A gripper's two flat metal fingers must hold a thin paper cup of hot coffee without crushing it or letting it tilt. This is the soft piece between finger and cup, one on each side.

- Cup: 36 mm radius at the middle of the grip. The radius grows by 0.1 mm for each millimetre of height.
- Finger face: flat, 20 mm wide along the cup's axis, with at least 32 mm of length across it. The pad is bonded on.
- The finger faces can stand 34 to 50 mm from the cup's axis.
- A full cup weighs about 0.25 kg. The motor grips it gently.
- Hot coffee, milk and daily washing.
- 600 a year.

A flat pad would touch a round cup along one line and let it roll sideways. A vee touches it along two, so a pair of pads holds the cup on four lines and centres it. The vee's sides rise 20° from the back. They meet the cup 36 x sin 20° = 12.3 mm either side of the middle, well inside the pad's 32 mm length.

Over the 20 mm width the cup's radius changes by 2 mm. A straight vee would bear on one edge and dent the card. So the pad tapers with the cup: at the bottom of the vee it is 4.1 mm thick at the cup's narrow end and 1.9 mm at the wide end. With 3 mm in the middle the fingers close at about 41 mm from the axis, near mid-travel.

EPDM grips card and stands hot water. The shape has a flat back and no undercut, so a plain compression mould forms it.

The model, in build123d:

```python
"""Cup pad. A vee on a flat back, thinner toward +y as the cup widens."""

import math
from build123d import *

PAD_W = 20
VEE_L, VEE_T, VEE_ANGLE, CUP_TAPER = 32, 3, 20, 0.1  # the cup's pads touch it along four lines


def outline(corners, plane=Plane.XZ):
    """A closed sketch through (u, v) corners. A third number rounds that corner, or chamfers it if negative."""
    with BuildSketch() as sketch:
        Polygon(*[corner[:2] for corner in corners], align=None)
        for u, v, size in (corner for corner in corners if len(corner) == 3):
            vertex = sketch.vertices().sort_by_distance((u, v, 0))[0]
            if size > 0:
                fillet(vertex, size)
            elif size < 0:
                chamfer(vertex, -size)
    return plane * sketch.sketch


half, rise = VEE_L / 2, VEE_L / 2 * math.tan(math.radians(VEE_ANGLE))
sections = []
for y in (-PAD_W / 2, PAD_W / 2):
    t = VEE_T - CUP_TAPER * y / math.cos(math.radians(VEE_ANGLE))
    sections.append(Pos(0, y) * outline([(-half, 0), (half, 0), (half, t + rise), (0, t), (-half, t + rise)]))
with BuildPart() as part:
    loft(sections)

result = part.part
```
